The dome is the turret top of a toy tank and holds its gun barrel, a wooden dowel 5 mm across, 175 long and about 2.4 g. It sits on a double-sided tape pad 25 mm square. The barrel's axis rises forward at 12.5° and crosses the dome's upright axis 8.5 mm above the pad; pupils push the barrel in by hand, without glue, and it must stay at that angle. The whole tank should stay light, and this piece sits at its top. Indoor use, with knocks from hands; one goes in each of 20,000 kits a year.

Light weight and a glueless grip on the dowel both point to foam. It is expanded in a closed mould, which gives the round skin directly.

The shape is a half ball of 24.5 mm radius with a flat base that covers the whole tape pad. Its lower edge is rounded by 1.5, since a sharp foam edge crumbles.

The barrel's hole is drilled afterwards in a jig, because a slanted pin would need its own movement in the mould. It is 4.5 across, so the foam is squeezed by 0.25 all round the dowel. It starts 12 mm behind the dome's axis and runs about 33 mm to the surface. The dowel's weight acts some 54 mm outside the mouth, a moment of only about 1.3 N mm, which that length holds easily. At its deepest point the hole still has 3.7 mm of foam below it. A hard knock dents the dome, which I accept.

The model, in CadQuery:

```python
"""Dome."""

import math
import cadquery as cq

DOME_R = 24.5
DOME_EDGE_R = 1.5
BARREL_D, BARREL_RISE, BARREL_Z = 5, 12.5, 8.5  # its axis crosses the dome's at that height
BARREL_START = -12
DOME_SQUEEZE = 0.25
BARREL_WAY = cq.Vector(math.cos(math.radians(BARREL_RISE)), 0, math.sin(math.radians(BARREL_RISE)))
BARREL_SEAT = cq.Plane(
    origin=cq.Vector(0, 0, BARREL_Z) + BARREL_WAY * BARREL_START,
    xDir=(0, 1, 0),
    normal=BARREL_WAY,
)


def half_ball():
    # centre of the edge rounding, and where it runs into the ball
    edge_x = math.sqrt((DOME_R - DOME_EDGE_R) ** 2 - DOME_EDGE_R**2)
    k = DOME_R / (DOME_R - DOME_EDGE_R)
    return (
        cq.Workplane("XZ")
        .lineTo(edge_x, 0)
        .tangentArcPoint((edge_x * k, DOME_EDGE_R * k), relative=False)
        .tangentArcPoint((0, DOME_R), relative=False)
        .close()
        .revolve(360, (0, 0), (0, 1))
    )


barrel = cq.Workplane(BARREL_SEAT).circle(BARREL_D / 2 - DOME_SQUEEZE).extrude(DOME_R - BARREL_START)

result = half_ball().cut(barrel)
```
